Background: in a robot arm's elbow, this piece turns on two ball bearings round a fixed post. A belt drives it, and the forearm is bolted on top. 400 a year. Heights count from the lower face of the lower bearing.

- Bearings 25 x 37 x 7 mm, at 0 to 7 and 16 to 23 mm. Their inner rings are drawn together to preload them, so the outer rings must be held apart.
- Belt: round-tooth, 5 mm pitch, 15 mm wide, middle at 8.25 mm; 32 teeth. The other pulley keeps it from dropping, but nothing keeps it from climbing.
- Forearm: a recess 52 mm across and 3 mm deep, its roof at 30 mm, with six M3 clearance holes on a 45 mm circle.
- From 24 to 26 mm the piece passes through a 58 mm hole in a fixed lid.
- Loads: 11.5 N m of torque at peak; 6 N m of tipping in normal use, 50 in a hard landing.

Pulley, bearing housing and forearm seat all have to share one axis, so they are one turned piece of 6061-T6, 30 mm high, with the belt grooves milled afterwards.

Inside, a rib of 34 mm bore stands between the bearings from 7 to 16 mm. It holds the outer rings apart against the preload. The seats are 0.02 mm under the bearings' 37 mm, a light press.

Outside, 32 teeth give a tip diameter of 49.8 mm, and 4.2 mm of metal remains under the grooves. Above the teeth a flange of 53.8 mm, 2.5 mm thick, keeps the belt from climbing. There is none below, where the other pulley does that job.

The shank above fits the forearm's 52 mm recess and clears the lid's hole by 3 mm all round. Six M3 threads, 7 mm deep, hold the forearm. In a hard landing the most loaded screw sees about 2 x 50 / (6 x 0.0225) = 0.74 kN.

The model, in CadQuery:

```python
"""Elbow sleeve."""

import math
import cadquery as cq

BELT_5 = dict(pitch=5, width=15, land=0.57, back=1.2, tooth=3.1, height=2.06, depth=2.16, tip=0.45, face=16.5)
RIM_T, RIM_OVER, BLANK_OVER = 2.5, 4, 3  # a flange; what flange and blank have over the tips
ELBOW_SLEEVE_TEETH = 32
SLEEVE_D = 52
SLEEVE_CIRCLE = 45
ELBOW_SLEEVE_H = 30
ELBOW_GAP = 9
JOINT_OD = 37
JOINT_W = 7
THREAD_PITCH = {2: 0.4, 3: 0.5, 4: 0.7, 5: 0.8, 6: 1, 8: 1}
FIT = 0.04
PRESS = 0.02


def polar(r, angle):
    return r * math.cos(math.radians(angle)), r * math.sin(math.radians(angle))


def ring(d, count, start=0):
    return [polar(d / 2, start + 360 * k / count) for k in range(count)]


def turned_by(points, angle):
    c, s = polar(1, angle)
    return [(x * c - y * s, x * s + y * c) for x, y in points]


def tap_blind(body, places, z, m, depth, spare=2):
    """A blind thread; its core hole runs on by some pitches."""
    return (
        body.copyWorkplane(cq.Workplane("XY", origin=(0, 0, z)))
        .pushPoints(places)
        .hole(m, depth)
        .pushPoints(places)
        .hole(m - THREAD_PITCH[m], depth + spare * THREAD_PITCH[m])
    )


def lathe(profile):
    """A solid of revolution about z from (diameter, z, chamfer) corners."""
    points = [(d / 2, z) for d, z in chamfered(profile)]
    return cq.Workplane("XZ").polyline(points).close().revolve(360, (0, 0, 0), (0, 1, 0))


def chamfered(profile):
    corners = []
    for k, (d, z, *size) in enumerate(profile):
        for other in (profile[k - 1], profile[(k + 1) % len(profile)]) if size else ():
            step = size[0] / math.hypot((other[0] - d) / 2, other[1] - z)
            corners.append((d + (other[0] - d) * step, z + (other[1] - z) * step))
        if not size:
            corners.append((d, z))
    return corners


def pitch_r(belt, teeth):
    return teeth * belt["pitch"] / (2 * math.pi)


def tip_d(belt, teeth):
    return round(2 * (pitch_r(belt, teeth) - belt["land"]), 2)


def groove_centres(belt, teeth):
    """Radii of the centres of a groove and of its rounded edges, and the angle between them."""
    tip, r = tip_d(belt, teeth) / 2, belt["tooth"] / 2
    groove, edge = tip - belt["depth"] + r, tip - belt["tip"]
    return groove, edge, math.degrees(math.acos((groove**2 + edge**2 - (r + belt["tip"]) ** 2) / (2 * groove * edge)))


def tooth_waste(belt, teeth, z):
    """What is cut from a blank to leave the teeth standing, from z upward; a groove lies on +x."""
    tip, (groove, edge, angle), pitch = tip_d(belt, teeth) / 2, groove_centres(belt, teeth), 360 / teeth
    share = belt["tooth"] / (belt["tooth"] + 2 * belt["tip"])
    ex, ey = polar(edge, angle)
    x, y = groove + (ex - groove) * share, ey * share  # where the edge runs into the groove
    dx, dy = polar(belt["tip"], (angle + math.degrees(math.atan2(-ey, groove - ex))) / 2)
    mx, my = ex + dx, ey + dy  # halfway round the edge

    waste = cq.Workplane("XY", origin=(0, 0, z)).circle(tip + RIM_OVER / 2 - 0.1).moveTo(*polar(tip, -angle))
    for k in range(teeth):
        edge_1, b, root, c, edge_2, d, land, e = turned_by(
            [
                (mx, -my),
                (x, -y),
                (tip - belt["depth"], 0),
                (x, y),
                (mx, my),
                polar(tip, angle),
                polar(tip, pitch / 2),
                polar(tip, pitch - angle),
            ],
            k * pitch,
        )
        waste = (
            waste.threePointArc(edge_1, b)
            .threePointArc(root, c)
            .threePointArc(edge_2, d)
            .threePointArc(land, e)
        )
    return waste.close().extrude(belt["face"])


ELBOW_SCREWS = ring(SLEEVE_CIRCLE, 6)
ELBOW_SLEEVE = (BELT_5, ELBOW_SLEEVE_TEETH, ELBOW_SLEEVE_H, ELBOW_GAP, FIT)


def sleeve_profile(belt, teeth, height, gap, play):
    """Above its teeth stands a flange, where the shank is too slim to serve as one."""
    seat, tip, face, shank = JOINT_OD - PRESS, tip_d(belt, teeth), belt["face"], SLEEVE_D - play
    flange = [(tip + RIM_OVER, face), (tip + RIM_OVER, face + RIM_T), (shank, face + RIM_T)] if tip + RIM_OVER > shank else [(shank, face)]
    return [(seat, 0, 0.4), (tip + BLANK_OVER, 0), (tip + BLANK_OVER, face), *flange, (shank, height, 0.4), (seat, height, 0.5), (seat, JOINT_W + gap), (34, JOINT_W + gap), (34, JOINT_W), (seat, JOINT_W)]


def sleeve(screws, belt, teeth, height, gap, play):
    body = lathe(sleeve_profile(belt, teeth, height, gap, play)).cut(tooth_waste(belt, teeth, 0))
    return tap_blind(body, screws, height, 3, 7)


result = sleeve(ELBOW_SCREWS, *ELBOW_SLEEVE)
```
